Design the hinge barrel for a lifting brush arm. The arm is a steel tube 35 mm wide, and the barrel is welded crosswise through it. Datum: the middle of the tube's width, on the hinge axis.

The barrel turns between two cheeks whose inner faces are 24.25 mm either side. A 16 mm pin runs in two flanged bushes, one pressed in from each end: 18 mm outside, 16 mm deep, with a flange 24 mm across and 1 mm thick, good for 140 MPa. The hinge should have about 1 mm of end play.

A lift actuator pushes along the arm with up to 7.2 kN, but 65 mm to the left of the datum, so it also twists the hinge. Welded to the arm, the barrel goes through hot zinc. 60 a year.

The off-centre push decides the length. The bushes' middles should be as far apart as the cheeks allow: 48.5 mm less two flanges and 1 mm of play leaves 45.5 mm. The middles are then 30.5 mm apart. The twist puts 7.2 × 65/30.5 = 15.3 kN on each, and half the push adds 3.6 kN. The worse bush carries 18.9 kN on 16 × 17 mm, or 70 MPa, of 140.

The outside is 25 mm. After a 0.5 mm chamfer the end face is 24 mm across, just the size of the bush's flange. The wall is 3.5 mm. The barrel stands 5 mm out of the tube on each side, which leaves room for the weld.

It is cut from S355 bar on a lathe and drilled. The 18 mm bore is reamed after welding and galvanising, because the heat pulls it out of round and the zinc narrows it.

CAD program (FreeCAD, mm):

```python
"""Boom sleeve: the hinge barrel, along z from its left end. The brief's datum, the middle of the tube's width, is at z = 22.75."""

import FreeCAD as App
import Part
from FreeCAD import Vector

BUSH_D = 18
BOOM_SLEEVE_D = 25
BOOM_SLEEVE_L = 45.5

d = BOOM_SLEEVE_D
length = BOOM_SLEEVE_L
bore = BUSH_D

sleeve = Part.makeCylinder(d / 2, length).cut(Part.makeCylinder(bore / 2, length + 2, Vector(0, 0, -1)))
rims = [e for e in sleeve.Edges if isinstance(e.Curve, Part.Circle)]

result = sleeve.makeChamfer(0.5, rims)
Part.show(result)
```
